On a ball screw's 12 mm journal, one of these spaces the bearings from the screw's shoulder, which touches between the journal and 15 mm diameter, and a second passes the locknut's clamping force to the bearings' other side. Each presses on an inner ring 17.1 mm across and turns inside a fixed 17.5 mm hole that it should nearly fill against dust; on the shoulder side the bearing sits 3 mm inside a wall, and the 16 mm screw must stay at least 1 mm clear of that wall. Thrust reaches 3.6 kN in a crash, speed is 3,000 rpm, and 600 are needed a year.

An outside diameter of 16.5 mm leaves a gap of 0.5 mm all round in the 17.5 mm hole. That is close enough to hinder dust, and it stays inside the 17.1 mm inner ring, so nothing touches the seals. A length of 5 mm passes through the 3 mm wall and keeps the screw 2 mm clear of it.

The bore is 12.05 mm, so the collar slides onto the journal by hand. Both of its ends have a 0.5 mm lead-in, which makes the part reversible.

The tightest contact is with the screw's shoulder, between 13.05 and 15 mm diameter, or 43 mm². A crash puts 3,600/43 = 84 MPa there, on top of the locknut's clamping. Steel C45 carries that without settling, so the bearings stay clamped. The collar is a plain turned ring, made from bar and blackened.

The model, in OpenSCAD:

```openscad
// Collar.

$fn = 96;

LEAD_IN = 0.5;
COLLAR_D = 16.5;
COLLAR_L = 5;
COLLAR_BORE = 12.05;

// Ring with a lead-in chamfer at both ends of its bore
module collar(d, l, bore) {
    rotate_extrude()
        polygon([
            [bore / 2 + LEAD_IN, 0],
            [d / 2, 0],
            [d / 2, l],
            [bore / 2 + LEAD_IN, l],
            [bore / 2, l - LEAD_IN],
            [bore / 2, LEAD_IN]
        ]);
}

collar(COLLAR_D, COLLAR_L, COLLAR_BORE);
```
